This is the rigid rear part of an artificial foot, between shin and soft toes. Datum: ankle axis, x back, z up, mm.
- Shoe: 265 by 95 inside. Sole at z −45, heel end at x 73.
- The shin swings 30°. At one end its rear underside falls 25° backward; at the other its front underside rises 24° forward.
- Steel yoke: x −18 to 10, 48 wide, base at z −21. M10 bolt from below at x −7, with a 37 washer, 3.4 kN; washer, spring and head are 11.2 high.
- Caps on the ends of the yoke's pin, on the ankle axis: 20 across, out to y ±29.75 with their screw heads.
- Heel rubber: 28 across, base centre x 36.3, z −24.6, leaning 7° back; bulges to 41.
- Instep rubber: 41 wide, 19 to 43 ahead along a base that rises 31° forward, 14.25 below the axis, measured square to the base; needs 3 to bulge.
- Toe seam: x −73, −90, −95 at 6, 26, 46 above the sole.
- Sole strip: 50 wide, 3 thick, back to x −40; 3 mm screws, 16 long, at x −52, y 0 and ±15.
- Load: 1,370 N up at x −73. 120 a year.

Bolt, yoke and two rubbers all press on this piece, so it is maple, routed from two sides and then from top and sole. For the top it is tilted 7° for the heel rubber's seat and 31° for the instep pocket, whose front wall overhangs when the foot lies level.

The upper faces slope 24° in front and 25° behind, just under the axis, so the shin reaches both ends of its travel without touching wood. Their outer edges are rounded 1.5 mm.

The yoke sits in a close pocket, 0.1 mm clear all round. A notch 22 mm across, along the ankle axis, clears the caps of its pin by 1 mm. Between the yoke and the washer stay 10.5 mm of wood, with 3.6 MPa under the washer. The washer's recess, 38 mm across, keeps the bolt head just inside the sole.

The heel rubber stands in a seat 2 mm deep, which opens to 42 mm above so that it can bulge. Nearly 19 mm of wood remain beneath. The instep pocket leaves 3 mm round its rubber and opens into the yoke's pocket behind.

The toe end is a curved glue face. A shallow recess takes the strip, with 2 mm pilot holes for its screws.

CAD program (build123d, mm):

```python
"""Foot."""

import math
from functools import cache
from itertools import accumulate
from build123d import *

ANKLE_HEIGHT = 45
SHIN_LEAN = 30
ANKLE_DOWN = 23
GLUE = 0.1  # glue line and slip fit in wood
SCREW_PILOT = 2
PILOT_SPARE = 2
FOOT_ROWS = (
    (-179, 19, 23, 21, 3, 2.2, 12),
    (-177, 14, 29, 20, 12, 2.2, 12),
    (-171, 10, 34, 19, 21, 2.4, 11),
    (-160, 7, 38, 17, 29, 2.7, 9),
    (-140, 2, 38, 14, 38, 3.2, 5),
    (-118, 0, 38, 12, 42, 3.8, 2),
    (-94, 0, 42, 12, 43, 4, 0),
    (-70, 1, 51, 13, 40, 3.8, 0),
    (-43, 2, 66, 15, 36, 3.6, 0),
    (-15, 2, 80, 15, 33, 3.6, 0),
    (20, 1, 72, 13, 32, 3.8, 0),
    (45, 0, 57, 10, 29, 4, 0),
    (60, 0, 43, 9, 24, 3.6, 0),
    (68, 1, 30, 9, 16, 3, 0),
    (72, 4, 19, 9, 8, 2.4, 0),
    (73, 7, 12, 9, 3, 2.2, 0))
INSTEP_FULL = 2.2
HEEL_SLOPE, INSTEP_SLOPE, BLOCK_SLOPE, ANKLE_GAP, ANKLE_NOTCH_D, FOOT_EDGE_R = 25, 24, 54, 1.5, 22, 1.5
BARREL_R = 10
STEM_ROOM = 0.5
YOKE_WIDTH = 48
YOKE_BASE = -21
YOKE_FRONT = -18
YOKE_R = 4
FOOT_BOLT_X = -7
FOOT_BOLT_D = 10
SOLE_RECESS_D = 38
SOLE_RECESS_Z = -31.5
BUMPER_D = 28
HEEL_HEIGHT = 40
HEEL_AT = 39
HEEL_TOP = 19
HEEL_PRESS = 1
HEEL_SEAT = 2
HEEL_ROOM_D = 42
INSTEP_FROM, INSTEP_TO, INSTEP_WIDTH, INSTEP_R = 19, 43, 41, 17
INSTEP_HEIGHT, INSTEP_ROOM, INSTEP_ROOM_FROM = 15, 3, 8  # room to bulge, open to the yoke's pocket behind
TOE_SEAM, TOE_SEAM_R = ((-95, 46), (-90, 26), (-73, 6)), 11
BELT_X = -77
BELT_LENGTH = 74
BELT_WIDTH = 50
BELT_R = 8
BELT_Z = 1.5
BELT_T = 3
BELT_SCREWS, BELT_SCREW_LENGTH, BELT_ROOM = ((-52, -15), (-52, 0), (-52, 15)), 16, 0.3


def slope_plane(slope, x=0, z=0):
    """A parting face through the ankle axis, moved x along itself and z off itself."""
    return Plane(Rot(0, slope, 0) * Pos(x, 0, z))


HEEL_PAD = slope_plane(SHIN_LEAN - ANKLE_DOWN, HEEL_AT, HEEL_TOP + HEEL_PRESS - HEEL_HEIGHT)
INSTEP_PAD = slope_plane(BLOCK_SLOPE - ANKLE_DOWN, 0, ANKLE_GAP / 2 - INSTEP_HEIGHT)
SOLE_SEAT = Plane((FOOT_BOLT_X, 0, SOLE_RECESS_Z), x_dir=(1, 0, 0), z_dir=(0, 0, -1))
BELT = Plane.XY.offset(BELT_Z - ANKLE_HEIGHT)
UP = (Align.CENTER, Align.CENTER, Align.MIN)
DOWN = (Align.CENTER, Align.CENTER, Align.MAX)


def evened(rows, count=36):
    """Rows at even steps, on curves that pass through the given ones and never overshoot them."""
    steps = [math.hypot(b[0] - a[0], max(abs(b[i] - a[i]) for i in (1, 2, 4))) for a, b in zip(rows, rows[1:])]
    rates = [[(v - u) / h for u, v in zip(a, b)] for a, b, h in zip(rows, rows[1:], steps)]
    slopes = [rates[0], *([2 * p * q / (p + q) if p * q > 0 else 0 for p, q in zip(a, b)] for a, b in zip(rates, rates[1:])), rates[-1]]
    starts = [0, *accumulate(steps)]
    for i in range(count):
        s = i * starts[-1] / (count - 1)
        k = max(j for j in range(len(steps)) if starts[j] <= s)
        t, h = (s - starts[k]) / steps[k], steps[k]
        yield [(1 + 2 * t) * (1 - t) ** 2 * a + t * (1 - t) ** 2 * h * p + t * t * (3 - 2 * t) * b + t * t * (t - 1) * h * q
               for a, b, p, q in zip(rows[k], rows[k + 1], slopes[k], slopes[k + 1])]


def oval(low, high, widest, half, full, full_high=None):
    """Points round a section from low to high; fullness 2 is an ellipse, 4 nearly square."""
    for a in (math.radians(45 + 15 * k) for k in range(24)):
        c, s = math.cos(a), math.sin(a)
        reach, n = (high - widest, full_high or full) if c > 0 else (widest - low, full)
        r = (abs(c) ** n + abs(s) ** n) ** (-1 / n)
        yield widest + reach * r * c, half * r * s


def hoop(points):
    points = [Vector(p) for p in points]
    return Wire([Edge.make_spline(points, periodic=True, parameters=list(range(len(points) + 1)))])


@cache
def foot_skin():
    return Solid.make_loft([hoop((x, y + shift, z - ANKLE_HEIGHT) for z, y in oval(*sizes, INSTEP_FULL)) for x, *sizes, shift in evened(FOOT_ROWS)])


def belt_outline(room=0):
    with BuildSketch() as outline:
        with Locations((BELT_X, 0)):
            RectangleRounded(BELT_LENGTH + 2 * room, BELT_WIDTH + 2 * room, BELT_R + room)
    return outline.sketch


def behind_toes():
    """The side view of all that lies behind the forefoot's seam."""
    seam = [(x, z - ANKLE_HEIGHT) for x, z in TOE_SEAM]
    with BuildSketch(Plane.XZ) as outline:
        with BuildLine():
            ThreePointArc(*seam)
            Polyline(seam[-1], (seam[-1][0], -70), (100, -70), (100, 60), (seam[0][0], 60), seam[0])
        make_face()
        fillet(outline.vertices().sort_by_distance(seam[-1])[0], TOE_SEAM_R)
    return outline.sketch


def vee(front, back, lift, open_to):
    """The side view of all that lies above (open_to = 1) or below (-1) two slopes that meet at the ankle axis."""
    ends = [(-100, lift + 100 * math.tan(math.radians(front))), (0, lift), (100, lift - 100 * math.tan(math.radians(back)))]
    with BuildSketch(Plane.XZ) as outline:
        Polygon(*[*ends, (100, 100 * open_to), (-100, 100 * open_to)][::open_to], align=None)
    return outline.sketch


def yoke_outline(room=0):
    with BuildSketch() as outline:
        with Locations(((YOKE_FRONT + BARREL_R) / 2, 0)):
            RectangleRounded(BARREL_R - YOKE_FRONT + 2 * room, YOKE_WIDTH + 2 * room, YOKE_R)
    return outline.sketch


def instep_outline(back=INSTEP_FROM, back_r=2, room=0):
    """Round in front like the instep, and straight behind; x is measured from the ankle axis."""
    with BuildSketch() as outline:
        with Locations((-back, 0)):
            Rectangle(INSTEP_TO + room - back, INSTEP_WIDTH + 2 * room, align=(Align.MAX, Align.CENTER))
        fillet(outline.vertices().group_by(Axis.X)[0], INSTEP_R + room)
        fillet(outline.vertices().group_by(Axis.X)[-1], back_r)
    return outline.sketch


def instep_pocket():
    return instep_outline(INSTEP_ROOM_FROM, 2 * YOKE_R, INSTEP_ROOM)


def parting_edges(wood, ankle=(0, 0, 0)):
    """Where the ankle's two parting faces meet the skin."""
    faces = wood.faces().filter_by(GeomType.PLANE).sort_by_distance(ankle)[:2]
    return [edge for face in faces for edge in face.edges() if edge.geom_type != GeomType.LINE]


@cache
def foot_blank():
    """The wooden foot as carved, before its pockets."""
    with BuildPart() as blank:
        add(foot_skin())
        extrude(vee(INSTEP_SLOPE, HEEL_SLOPE, -ANKLE_GAP / 2, 1), 60, both=True, mode=Mode.SUBTRACT)
        fillet(parting_edges(blank.part), FOOT_EDGE_R)
        extrude(behind_toes(), 60, both=True, mode=Mode.INTERSECT)
    return blank.part


with BuildPart() as foot:
    add(foot_blank())
    Cylinder(ANKLE_NOTCH_D / 2, 100, rotation=(90, 0, 0), mode=Mode.SUBTRACT)
    extrude(Plane.XY.offset(YOKE_BASE) * yoke_outline(GLUE), 40, mode=Mode.SUBTRACT)
    with Locations(SOLE_SEAT):
        Cylinder((FOOT_BOLT_D + STEM_ROOM) / 2, YOKE_BASE - SOLE_RECESS_Z, align=DOWN, mode=Mode.SUBTRACT)
        Cylinder(SOLE_RECESS_D / 2, 20, align=UP, mode=Mode.SUBTRACT)
    with Locations(HEEL_PAD):
        Cylinder(BUMPER_D / 2, HEEL_SEAT, align=UP, mode=Mode.SUBTRACT)
    with Locations(HEEL_PAD.offset(HEEL_SEAT)):
        Cylinder(HEEL_ROOM_D / 2, 20, align=UP, mode=Mode.SUBTRACT)
    extrude(INSTEP_PAD * instep_pocket(), 20, mode=Mode.SUBTRACT)
    extrude(BELT.offset(BELT_T) * belt_outline(BELT_ROOM), -10, mode=Mode.SUBTRACT)
    with Locations(BELT), Locations(*BELT_SCREWS):
        Cylinder(SCREW_PILOT / 2, BELT_SCREW_LENGTH + PILOT_SPARE, align=UP, mode=Mode.SUBTRACT)

result = foot.part
```
